For the front of a plug-in rectifier, of which 40,000 are built a year, we need one part that carries light from three status lamps to three windows. The windows are 2.8 mm wide and 1.4 high, 8 mm apart in a vertical row, in a plastic face 2 mm thick; the lamps sit straight behind them, flush in a wall 22 mm behind the face's outer surface. An air inlet begins 6.5 mm to one side of the row's centre line and a side wall stands 4 mm to the other, and cooling air at up to 55 °C flows past.

Lamps and windows are in line, so three straight pipes will do. They are clear polycarbonate V0, because they stand in the cooling air of a power unit.

Each pipe is 2.6 mm wide and 2.4 high, taller than its window, so it still catches its lamp if the parts are slightly out of line in height. It stops 0.3 mm short of the lamp wall, and the two can't press on each other when the front is screwed on. At the window it steps down to 2.6 × 1.2 mm and ends flush.

A bar 21 mm high and 1.6 thick joins the pipes just behind the face and gives the adhesive its area. Between the pipes 5.6 mm stays open, so only the bar can leak light from one lamp to the next. At 2.6 mm wide, the guide keeps clear of the inlet and comes out of a two-plate mould.

The model, in OpenSCAD:

```openscad
/*
Rectifier light guide. Three light pipes on a bar. The bar is bonded behind the face.

x = 0 is the row's centre line, y = 0 is 4 mm behind the face's outer surface, z = 0 is 21.4 mm below the middle lamp.
*/

$fn = 96;

T = 1;
MODULE_H = 40.8;
FACE_Y = -4;
NOSE_Y = 18;
MODULE_MID = T + MODULE_H / 2;
FACE_T = 2;
LAMP = [2.8, 1.4];
RECTIFIER_LAMPS = [for (dz = [-8, 0, 8]) MODULE_MID + dz];

eps = 0.01;

// A box centred on x = 0 and on z, running back from y.
module block(y, z, size) {
    translate([-size[0] / 2, y, z - size[2] / 2])
        cube(size);
}

back = FACE_Y + FACE_T;
width = LAMP[0] - 0.2;

module guide() {
    union() {
        block(back, MODULE_MID, [width, 1.6, 21]);
        for (z = RECTIFIER_LAMPS) {
            block(FACE_Y, z, [width, FACE_T + eps, LAMP[1] - 0.2]);
            block(back, z, [width, NOSE_Y - 0.3 - back, 2.4]);
        }
    }
}

guide();
```
